The palm ties the three fingers of a gripper to its body. The gripper can hook a 15 kg load, and at 2 g that pulls the palm off its seats with 98 N a finger, close to the centre.

Datum: the gripper's axis and the seats' plane, z toward the fingertips. Three nylon straps, 14 mm wide, stand at 30, 150 and 270° with inner faces 32 mm out. Their tops are at z = 9.5. Behind each is a seat with a pilot hole 27.5 mm out, for a 2.9 x 16 mm tapping screw with a head 5.5 mm across and 2.4 mm high.

Finger brackets, 16.8 mm wide, stand at 90, 210 and 330° with their feet at z = 3. Each takes an M3 screw from below, 27.5 mm out, and a 3 mm pin 22 mm out. Moving caps work underneath, so no part of the palm itself may hang below z = 0. 300 a year, outdoors.

The palm is a six-armed star: three arms reach the straps and three carry the brackets. It is milled from 6061 plate and anodised for outdoor use; at 300 a year a casting tool isn't worth it.

The bracket arms are 3 mm thick, as the feet require, and as wide as the brackets. The strap arms rise to 9.5 mm, level with the strap tops. Each carries 98 N over 27.5 mm, or 2.7 N m at the centre. On a 14 x 9.5 mm section that is 13 MPa. A flat 3 mm arm would see 128 MPa and be about 30 times less stiff, so the fingers would shift under load.

The screw heads sink into 6.2 mm recesses, 3 mm deep. That leaves 9.5 mm of each 16 mm screw in the nylon. Holes for the pins are 3.1 mm and for the bracket screws 3.4 mm. Inner corners are rounded for the cutter.

The model, in FreeCAD:

```python
"""Palm."""

import math

import FreeCAD as App
import Part
from FreeCAD import Vector

GLUE_PLAY = 0.1
FINGER_ANGLES, POST_ANGLES = (90, 210, 330), (30, 150, 270)
DISH_R = 24.3
BELLOWS_R = 27.5
STRAP_W, STRAP_T = 14, 6
STRAP_R = BELLOWS_R / 2 + DISH_R
STRAP_TOP, PALM_Z, PALM_T = 93, 83.5, 3
LEDGE_R = 27.5
PALM_SINK = (6.2, 3)
BRACKET_SCREW_R = 27.5
CAP_STOP_R = 22
INNER_PIVOT = (20.5, 97)
OUTER_PIVOT = (32.5, 90)
LINK_T = 2
FINGER_W, RAIL_T, SIDE_PLAY = 26, 2.3, 0.3
FINGER_GAP = FINGER_W - 2 * (LINK_T + RAIL_T)
LUG_W = FINGER_GAP - 2 * SIDE_PLAY
PIN_D = 3
CLEAR = {2: 2.4, 2.5: 2.9, 3: 3.4, 4: 4.5}


def polar(r, angle):
    return r * math.cos(math.radians(angle)), r * math.sin(math.radians(angle))


def ring(r, angles):
    return [polar(r, a) for a in angles]


def bore(shape, d, z0, z1, at):
    for x, y in at:
        shape = shape.cut(Part.makeCylinder(d / 2, z1 - z0, Vector(x, y, z0)))
    return shape


STRAP_SCREWS = ring(LEDGE_R, POST_ANGLES)


def star(*arms, corner, height):
    """arms: angles, length and width of each set of three."""
    spokes = sorted((a, length, width / 2) for angles, length, width in arms for a in angles)
    points = []
    for i, (angle, length, half) in enumerate(spokes):
        next_angle, _, next_half = spokes[(i + 1) % len(spokes)]
        gap = math.radians((next_angle - angle) % 360)
        # where the side of this arm meets the side of the next one
        inner = (next_half + half * math.cos(gap)) / math.sin(gap)
        turn = App.Rotation(Vector(0, 0, 1), angle)
        for x, y in ((length, -half), (length, half), (inner, half)):
            points.append(turn.multVec(Vector(x, y, 0)))
    outline = Part.makePolygon(points + points[:1])
    solid = Part.Face(outline).extrude(Vector(0, 0, height))
    corners = [
        e for e in solid.Edges
        if e.BoundBox.ZLength > height / 2
        and math.hypot(e.CenterOfMass.x, e.CenterOfMass.y) < INNER_PIVOT[0]
    ]
    return solid.makeFillet(corner, corners)


STRAP_ARMS = POST_ANGLES, STRAP_R - STRAP_T - 0.2, STRAP_W


def palm_plate(height):
    return star((FINGER_ANGLES, OUTER_PIVOT[0], LUG_W), STRAP_ARMS, corner=2.6, height=height)


def palm_rib(height):
    return star(STRAP_ARMS, corner=12, height=height)


PALM_HOLE = 3.2
CAP_STOPS, BRACKET_SCREWS = ring(CAP_STOP_R, FINGER_ANGLES), ring(BRACKET_SCREW_R, FINGER_ANGLES)

high = STRAP_TOP - PALM_Z
part = palm_plate(PALM_T).fuse(palm_rib(high)).removeSplitter()
part = bore(part, PALM_HOLE, 0, high, STRAP_SCREWS)
part = bore(part, PALM_SINK[0], high - PALM_SINK[1], high, STRAP_SCREWS)
part = bore(part, PIN_D + GLUE_PLAY, 0, PALM_T, CAP_STOPS)
part = bore(part, CLEAR[3], 0, PALM_T, BRACKET_SCREWS)

result = part
Part.show(result)
```
